This is the rear half of a rack server's top cover, taken off by hand for service. 3,000 are needed a year. Datum: chassis centre line (x), front face (y), underside (z), in mm.

- Side walls: outer faces at x = ±217.8. Contact dimples at z = 163, 2.8 across, stand 0.2 proud and must touch the cover to close the seam against radio noise.
- Slots in the walls guide 4 mm studs with 2.5 mm shanks, at y = 345, 554 and 750, z = 168 on both sides. The cover drops in and slides 8 forward to shut.
- The front cover ends in a lip, upper face at z = 175, from y = 291 to 301.
- A cross rail's rear face lies at y = 792. It has nuts for two captive thumbscrews (ferrule hole 5.5) at x = ±100, z = 167.5. Vents below z = 161 stay open.
- Stay below z = 177.8 and within x = ±225.

The cover has to seal along both sides, yet slide. I use 1 mm galvanised steel, turret-punched and bent on a press brake.

The top lies at z = 175 to 176, so it rests on the front cover's lip and overlaps it by 9 mm from y = 292. The skirts' inner faces are 436 apart, exactly over the tips of the dimples. They reach down to z = 161, which covers the dimples and leaves 7 mm of sheet below the stud centres.

The rear flange lies against the rail at y = 792. It stops the slide there and carries the two thumbscrews. It also ends at z = 161, to leave the vents open.

The skirts end at y = 790 and the rear flange at x = ±215.6. The corners are therefore open, and the three flanges can be folded without meeting and without a weld.

The model, in FreeCAD:

```python
"""Rear lid."""

import FreeCAD as App
import Part
from FreeCAD import Vector

WIDTH, HEIGHT, DEPTH = 438, 176, 793
BASE_T = 1.2
SHEET = 1.0
OUT = WIDTH / 2
IN = OUT - BASE_T
BAND = IN - BASE_T  # inside of the top band, which steps in under the lids' skirts
SEAM = 291
SKIRT_Z = 161
STUD_SHANK = 2.5
STUD_Z = 168
REAR_STUDS = (345, 554, 750)
LID_SCREWS = [(x, 167.5) for x in (-100, 100)]
FERRULE_HOLE = 5.5


def block(width, length, height):
    """A block from the lid's front edge and the foot of its skirts."""
    return Part.makeBox(width, length, height, Vector(-width / 2, SEAM + 1, SKIRT_Z))


def round_sides(solid, radius):
    """Round the two top edges that run from front to rear."""
    top = solid.BoundBox.ZMax - 0.01
    edges = [
        e for e in solid.Edges
        if e.CenterOfMass.z > top and abs(e.CenterOfMass.x) > 1
    ]
    return solid.makeFillet(radius, edges)


def round_rear(solid, radius):
    """Round the top edge at the rear."""
    top = solid.BoundBox.ZMax - 0.01
    rear = solid.BoundBox.YMax - 0.01
    edges = [
        e for e in solid.Edges
        if e.CenterOfMass.z > top and e.CenterOfMass.y > rear
    ]
    return solid.makeFillet(radius, edges)


def channel(width, length, height, t=SHEET):
    """A web with a flange bent down at each side."""
    outer = round_sides(block(width, length, height), 2 * t)
    inner = round_sides(block(width - 2 * t, length, height - t), t)
    return outer.cut(inner)


def angle(width, length, height, t=SHEET):
    """A web with a flange bent down at the rear."""
    outer = round_rear(block(width, length, height), 2 * t)
    inner = round_rear(block(width, length - t, height - t), t)
    return outer.cut(inner)


lid = channel(WIDTH, DEPTH - 3 - (SEAM + 1), HEIGHT - SKIRT_Z)
lid = lid.fuse(angle(2 * (BAND - 1), DEPTH - (SEAM + 1), HEIGHT - SKIRT_Z))
lid = lid.removeSplitter()

stud_holes = [
    Part.makeCylinder(STUD_SHANK / 2, WIDTH, Vector(-OUT, y, STUD_Z), Vector(1, 0, 0))
    for y in REAR_STUDS
]
screw_holes = [
    Part.makeCylinder(FERRULE_HOLE / 2, SHEET, Vector(x, DEPTH, z), Vector(0, -1, 0))
    for x, z in LID_SCREWS
]

result = lid.cut(stud_holes + screw_holes)
Part.show(result)
```
